Lower half of a small gearbox in a toy's leg. Datum: the wheel axle's axis at the worm's height; x toward the motor, z toward the lid. Millimetres.

- Lid: joint at z 0; screws (2.2) at (11, -6.6) and (20.8, 11.2). It must find the gear pins blind.
- Motor: 15.5 x 12 x 18.6, from x 17.3 along x, with a 5 mm front boss.
- Worm: 5.2 across, along x at y 0, centred at x 11.3.
- Steel pins, 1.5 across: (11.3, 6.4), 12 long, and (4.1, 6.4), 14 long; feet at z -4.8. Gears on them start at z -1.4, up to 10.2 across.
- Axle: 3 across, ending at z -2.7; its gear's hub starts at z 1.4.
- Load: up to 14 N sideways on the longer pin.
- Room: 15 either side of y 0, 9 below z 0.
- The same part serves left and right legs.
- Greased, unsealed. 200,000 a year.

The axle turns directly in this part, so it is moulded in acetal, which runs well on steel with grease and needs no bushing. The axle's bore is 3.1 mm and supports it over about 3.3 mm between the chamfers.

Gear centres depend on the pins, so they are pressed into 1.46 mm holes and pushed to the floors at z -4.8. The depth then needs no gauge. The bosses end at z -1.5, which leaves the gears 0.1 mm.

Two pointed dowels, 4.5 mm high, lead the lid on before it meets the pins. They fit loosely there, so that the pins alone locate it.

Walls are 1.1 mm and follow the gears and the motor closely, to save room in the leg. The motor's seat is 0.3 mm longer than its can and has a half bore for the front boss. Everything opens toward z 0, so it draws from the mould without slides. The webs that join the screw bosses to the walls run down to z -4.05, level with the underside of the floor. Below webs only 1.6 mm deep, the gap left for the mould's steel would be about 0.2 mm wide at (11, -6.6), and would start at 0.05 mm at (20.8, 11.2), too thin to last. Below z -4.05 the motor's round wall leaves the steel 0.9 mm or more.

The part in FreeCAD (millimetres):

```python
"""Case base. The gears' pins are pressed in to the floors of their holes. Two pointed dowels lead the lid onto the pins, which locate it."""

import math
import FreeCAD as App
import Part
from FreeCAD import Vector

RIB_DRAFT = 0.7
PILOT = 1.85
CLEAR = 2.5
BOSS = 4.6
FLOOR = 1.6
MODULE = 0.4
SHIFT = 0.3
WORM_WHEEL_Z, PINION_Z, MIDDLE_Z, OUTPUT_Z = 21, 12, 24, 26  # teeth
WORM_R = 2.2
PIN_Y = WORM_R + MODULE * WORM_WHEEL_Z / 2
MIDDLE_AT = (math.sqrt((MODULE * (PINION_Z + OUTPUT_Z) / 2) ** 2 - PIN_Y ** 2), PIN_Y)
WORM_WHEEL_AT = (MIDDLE_AT[0] + MODULE * (PINION_Z + MIDDLE_Z) / 2, PIN_Y)
LEVELS = (-1.4, 1.4, 3.7, 7.6)  # the three planes of mesh lie between these
GEAR_FLOAT = 0.2
GEAR_HUB = 3.6
LEAD_IN = 0.3
AXLE_D = 3
GEAR_PIN_D, GEAR_PIN_FOOT, GEAR_PINS = 1.5, -4.8, [(WORM_WHEEL_AT, 12), (MIDDLE_AT, 14)]  # where, and how long
CASE_WALL = 1.1
CASE_FLOOR = -2.95
CASE_RIM = 3.2
CASE_STEP, CASE_ROOF = LEVELS[2] + GEAR_FLOAT, LEVELS[3] + GEAR_FLOAT
CASE_SCREWS = [(11, -6.6), (20.8, 11.2)]
CASE_LUG = (-5.1, FLOOR)
CASE_HOOD = 27
CASE_DOWELS, DOWEL_D, DOWEL_H = [(-4, -7.2), (20.5, -10.2)], 1.7, 4.5
MOTOR_X = 17.3
MOTOR_D = 15.5
MOTOR_FLATS = 12
MOTOR_L = 18.6
MOTOR_BOSS = (5, 1)
MOTOR_FLOAT = 0.3


def peg(d, at, tip, root, draft=RIB_DRAFT):
    """A round boss or core pin along z that is d across at its tip and grows toward its root."""
    high = abs(root - tip)
    return Part.makeCone(d / 2, d / 2 + high * math.tan(math.radians(draft)), high, Vector(*at, tip), Vector(0, 0, root - tip))


def rod(d, at, z0, z1):
    return Part.makeCylinder(d / 2, abs(z1 - z0), Vector(*at, min(z0, z1)))


def rib(size, at, tip, root, draft=RIB_DRAFT):
    """A rib or pocket along z that has this size at its tip and grows toward its root."""
    high = abs(root - tip)
    grow, way = high * math.tan(math.radians(draft)), math.copysign(1, root - tip)
    x, y = size[0] / 2, size[1] / 2
    wedge = Part.makeWedge(-x, 0, -y, -y - grow, -x - grow, x, high, y, y + grow, x + grow)
    wedge.Placement = App.Placement(Vector(*at, tip), App.Rotation(Vector(1, 0, 0), way * 90))
    return wedge


def block(x, y, z):
    return Part.makeBox(abs(x[1] - x[0]), abs(y[1] - y[0]), abs(z[1] - z[0]), Vector(min(x), min(y), min(z)))


def pilot(at, mouth, end, d=PILOT):
    """A cored hole that is d across at its mouth."""
    return peg(d, at, mouth, end, -RIB_DRAFT)


def cone(d0, d1, at, z0, z1):
    return Part.makeCone(d0 / 2, d1 / 2, abs(z1 - z0), Vector(*at, z0), Vector(0, 0, z1 - z0))


def lead_in(d, at, mouth, way, size=LEAD_IN):
    """The chamfer of a bore that runs from its mouth up (1) or down (-1)."""
    return cone(d + 2 * size, d - 0.2, at, mouth, mouth + way * (size + 0.1))


def along_worm(d, x0, x1):
    return Part.makeCylinder(d / 2, x1 - x0, Vector(x0, 0, 0), Vector(1, 0, 0))


def can(d, flats, x0, x1):
    """The motor's section along x."""
    return along_worm(d, x0, x1).common(block((x0, x1), (-d, d), (-flats / 2, flats / 2)))


def chamber(grow, half):
    """The room that the gears turn in, drafted from the case's seam. The lid rises over the last pair."""
    tip = lambda count, shift: MODULE * (count / 2 + 1 + shift) + 0.35 + grow
    step, deep = (CASE_STEP + grow, CASE_ROOF + grow) if half > 0 else (CASE_FLOOR - grow,) * 2
    # the worm's room ends within the circles of the gears
    wide, high = MOTOR_X - CASE_WALL - MIDDLE_AT[0] + 1 + grow / 2, WORM_R + 0.8 + PIN_Y + grow - 0.3
    room = pilot(MIDDLE_AT, 0, step, 2 * tip(MIDDLE_Z, -SHIFT))
    room = room.fuse([
        rib((wide, high), (MIDDLE_AT[0] - 1 + wide / 2, -WORM_R - 0.8 - grow + high / 2), 0, step, -RIB_DRAFT),
        pilot(WORM_WHEEL_AT, 0, step, 2 * tip(WORM_WHEEL_Z, 0)),
        rib((WORM_WHEEL_AT[0] - MIDDLE_AT[0], 2 * (tip(WORM_WHEEL_Z, 0) - 0.5)), ((MIDDLE_AT[0] + WORM_WHEEL_AT[0]) / 2, PIN_Y), 0, step, -RIB_DRAFT),
        peg(2 * tip(OUTPUT_Z, -SHIFT), (0, 0), deep, 0),
        peg(2 * tip(PINION_Z, SHIFT), MIDDLE_AT, deep, 0),
    ])
    return room.removeSplitter()


def motor_room(half):
    """The motor's seat, with drafted ends, and the half bore for its boss."""
    ends = rib((MOTOR_L + MOTOR_FLOAT, 30), (MOTOR_X + (MOTOR_L + MOTOR_FLOAT) / 2, 0), half * (MOTOR_FLATS / 2 + 0.5), 0)
    seat = can(MOTOR_D + 0.2, MOTOR_FLATS + 0.2, MOTOR_X - 1, MOTOR_X + MOTOR_L + 1).common(ends)
    return seat.fuse(along_worm(MOTOR_BOSS[0] + 0.1, MOTOR_X - 2, MOTOR_X + 1))


def case_half(half):
    end, outside = MOTOR_X + MOTOR_L + MOTOR_FLOAT + 0.1, (MOTOR_D + 2 * CASE_WALL + 0.2, MOTOR_FLATS + 2 * CASE_WALL + 0.2)
    lug = CASE_LUG[half > 0]
    hood = rib((CASE_HOOD - MOTOR_X + CASE_WALL, 30), ((CASE_HOOD + MOTOR_X - CASE_WALL) / 2, 0), 8 * half, 0)
    rim = rib((end + CASE_WALL - MOTOR_X, 30), ((end + CASE_WALL + MOTOR_X) / 2, 0), CASE_RIM * half, 0)
    case = can(*outside, MOTOR_X - 3, end + 3).common(hood.fuse(rim).removeSplitter())
    case = case.fuse(chamber(CASE_WALL, half)).removeSplitter()
    for x, y in CASE_SCREWS:
        # in the base, the webs run down to the floor's underside, so that the mould needs no thin steel behind the bosses
        web = rib((3, 3.4), (x, y - math.copysign(2, y)), FLOOR if half > 0 else CASE_FLOOR - CASE_WALL, 0)
        case = case.fuse([peg(BOSS, (x, y), lug, 0), web]).removeSplitter()
    case = case.fuse([peg(DOWEL_D + 2.6, at, half * FLOOR, 0) for at in CASE_DOWELS]).removeSplitter()
    case = case.cut(chamber(0, half))
    case = case.cut(motor_room(half)).cut(block((end - 1, end + 3), (-6, 6), (-4, 4)))
    case = case.cut([rod(CLEAR, at, 0, lug) if half > 0 else pilot(at, 0, lug) for at in CASE_SCREWS])
    return case.removeSplitter()


top = LEVELS[0] - 0.1
base = case_half(-1)
for at, _ in GEAR_PINS:
    base = base.fuse([peg(GEAR_HUB, at, top, CASE_FLOOR), peg(GEAR_HUB + 0.4, at, GEAR_PIN_FOOT - CASE_WALL, CASE_FLOOR - 0.5)]).removeSplitter()
    base = base.cut([rod(GEAR_PIN_D - 0.04, at, GEAR_PIN_FOOT, top), lead_in(GEAR_PIN_D - 0.04, at, top, -1)])
for at in CASE_DOWELS:
    base = base.fuse([peg(DOWEL_D - 0.1, at, DOWEL_H - 1, 0), cone(DOWEL_D - 0.1, 0.9, at, DOWEL_H - 1, DOWEL_H)])
base = base.fuse(peg(AXLE_D + 2.4, (0, 0), LEVELS[1] - GEAR_FLOAT, CASE_FLOOR))
base = base.cut([rod(AXLE_D + 0.1, (0, 0), CASE_FLOOR, LEVELS[1]), lead_in(AXLE_D + 0.1, (0, 0), LEVELS[1] - GEAR_FLOAT, -1)])

result = base.removeSplitter()
Part.show(result)
```
